A bundle of power leads and hoses rises through a fixed steel tube in the middle of a robot's first axis. Above the tube the bundle turns with the arm, up to 167° each way, all day. We need something at the tube's top end that keeps the leads from chafing on the steel.

Take the tube's axis and its top face as datum. The bore is 50 mm, the outside 55 mm, and both edges have a 1 mm chamfer. The leads fill a circle of 44 mm and bend away in all directions just above the rim. The part must stay put from 5 to 40 °C without screws, since there is no room for them in the wall, and must go in from above by hand tools. Some grease and dust get there. 300 a year.

Leads that twist against an edge need a smooth, slippery one, so I turn the collar from acetal tube. The 47 mm bore leaves 1.5 mm round the packed leads. At the top it opens in steps from 47 to 56 mm, so that a lead leaning outward lies on a flare and not on a corner.

A 62 mm lip, 7 mm high, covers the tube's rim and overhangs it by 3.5 mm all round.

The spigot is 50.5 mm across, a press of 0.5 mm, and 27 mm long to give the thin wall of 1.75 mm enough area to hold. Acetal grows and shrinks more than steel. Cooling from 20 to 5 °C costs about 50 × 0.0001 × 15 = 0.075 mm. A press of 0.1 mm would keep only 0.025 mm in the cold, and the lathe's tolerances on bore and spigot can use that up. Warmth would tighten it to 0.2 mm at 40 °C, but acetal creeps, and in time gives up about half of that, 0.1 mm. At 5 °C such a collar would then be some 0.075 mm loose, and the leads could work it out of the tube.

That is why the press is 0.5 mm. Of the 0.6 mm that it comes to at 40 °C half may creep away, and 0.5 - 0.3 - 0.075 = 0.125 mm is still left at 5 °C. The press closes the collar's bore to about 46.5 mm, which leaves 1.25 mm round the leads. A mallet and a wooden block drive it in, more easily if the collar comes from a freezer. A small chamfer at its foot starts it in the bore.

The part in build123d (millimetres):

```python
"""Tube collar."""

from build123d import *

TUBE_BORE = 50
COLLAR_D, COLLAR_BORE, COLLAR_SPIGOT, COLLAR_LIP = 62, 47, 27, 7  # it keeps the leads off the tube's wall and rim


def outline(points, radius=0, plane=Plane.XY):
    """A closed sketch through the points, with its corners rounded."""
    with BuildSketch(plane) as sketch:
        with BuildLine():
            Polyline(*points, close=True)
        make_face()
        if radius:
            fillet(sketch.vertices(), radius)
    return sketch.sketch


def chamfered(profile):
    """A half section of (radius, height) points; a third number chamfers that corner."""
    out = []
    for k, (r, z, *c) in enumerate(profile):
        here = Vector(r, z)
        ways = [(Vector(*profile[(k + i) % len(profile)][:2]) - here).normalized() for i in (-1, 1)]
        out += [tuple(here + way * c[0])[:2] for way in ways] if c else [(r, z)]
    return out


def turn(profile):
    """Revolves a half section about Z, in the piece that is being built."""
    revolve(outline(chamfered(profile), plane=Plane.XZ), Axis.Z)


COLLAR_FIT = TUBE_BORE + 0.5  # a press in the tube's bore, of which cold and creep leave a quarter
TUBE_COLLAR = [(COLLAR_FIT / 2, -COLLAR_SPIGOT, 0.5), (COLLAR_FIT / 2, 0), (COLLAR_D / 2, 0, 0.5), (COLLAR_D / 2, COLLAR_LIP, 1), (COLLAR_BORE / 2 + 4.5, COLLAR_LIP), (COLLAR_BORE / 2 + 2, COLLAR_LIP - 1.5),
               (COLLAR_BORE / 2 + 0.5, COLLAR_LIP - 3.5), (COLLAR_BORE / 2, COLLAR_LIP - 5.5), (COLLAR_BORE / 2, -COLLAR_SPIGOT, 0.5)]

with BuildPart() as part:
    turn(TUBE_COLLAR)

result = part.part
```
